- Job: carries a safety scanner upside down under each rear corner of a driverless truck, and shields its housing from knocks.
- Datum: the scanner's axis; x points to the truck's front.
- Scanner: 0.67 kg. Its 98 mm housing sits above the part; its 76 mm optical head looks out below. Three M4 threads face down on an 88 mm circle, one of them straight ahead.
- Support: a 40 × 60 mm block above the part, centred at x = 88, with two M8 bolts at y = ±15.
- Room: the truck's bumper ends 90 mm behind the axis and 78 mm outboard, with a corner radius of 110 mm.
- View: 275°, blind toward the front.
- Load: jolts of 10 g. Indoor floor dirt.
- 600 a year, for left and right corners.

The scanner must hang from one side, because its view takes up the rest. A flat plate does this with no bend, so I laser-cut it from 4 mm S235 and paint it.

A 77 mm hole lets the optical head through with 0.5 mm all round. Three 4.5 mm holes take the scanner's screws, and two 9 mm holes at x = 88 take the support bolts. Those bolt heads lie in the blind sector.

The edge stands 60 mm from the axis at the sides and rear, 11 mm beyond the housing, so a knock meets the plate first. Rear corners of radius 50 keep it about 8 mm inside the bumper's corner. Toward the block it tapers to 64 mm wide.

The plate hangs under the block, so in a downward jolt the two bolts hold it, not the block's edge. At 10 g the scanner pulls 66 N at 88 mm from the bolts, and the 0.34 kg of plate behind them pulls 33 N at 68 mm. That is 8 Nm on the 61 mm of width that the bolt holes leave, or 49 MPa, about a fifth of the steel's yield strength. The outline is symmetrical about x, so one part fits both corners.

The part in FreeCAD (millimetres):

```python
"""Scanner guard."""

import math
import FreeCAD as App
import Part
from FreeCAD import Vector

CLEAR = {3: 3.4, 4: 4.5, 5: 5.5, 6: 6.6, 8: 9, 10: 11, 12: 13.5, 16: 17.5, 20: 22}
SCANNER_AT = (-1313, 357)
GUARD_Z = (28, 32)
GUARD_BOLTS = [(-1225, 342), (-1225, 372)]
SCANNER_PCD = 88


def size(span):
    return span[1] - span[0]


def polar(r, angle, centre=(0, 0)):
    return centre[0] + r * math.cos(math.radians(angle)), centre[1] + r * math.sin(math.radians(angle))


def circle_of(d, count, start=0, centre=(0, 0)):
    return [polar(d / 2, start + 360 * k / count, centre) for k in range(count)]


def prism(points, span):
    """A plate with its outline through points; a third figure rounds that corner."""
    corners = [Vector(p[0], p[1], span[0]) for p in points]
    face = Part.Face(Part.makePolygon(corners + corners[:1]))
    solid = face.extrude(Vector(0, 0, size(span)))
    for u, v, r in [p for p in points if len(p) == 3]:
        middle = Vector(u, v, sum(span) / 2)
        solid = solid.makeFillet(r, [e for e in solid.Edges if e.CenterOfMass.distanceToPoint(middle) < 0.001])
    return solid


def pierce(plate, points, span, d):
    """Through holes in a plate."""
    return plate.cut([Part.makeCylinder(d / 2, size(span), Vector(x, y, span[0])) for x, y in points])


z = (0, size(GUARD_Z))
part = prism([(110, -32, 4), (110, 32, 4), (30, 60, 30), (-60, 60, 50), (-60, -60, 50), (30, -60, 30)], z)
part = pierce(part, [(0, 0)], z, 77)
part = pierce(part, circle_of(SCANNER_PCD, 3), z, CLEAR[4])
part = pierce(part, [(x - SCANNER_AT[0], y - SCANNER_AT[1]) for x, y in GUARD_BOLTS], z, CLEAR[8])

result = part
Part.show(result)
```
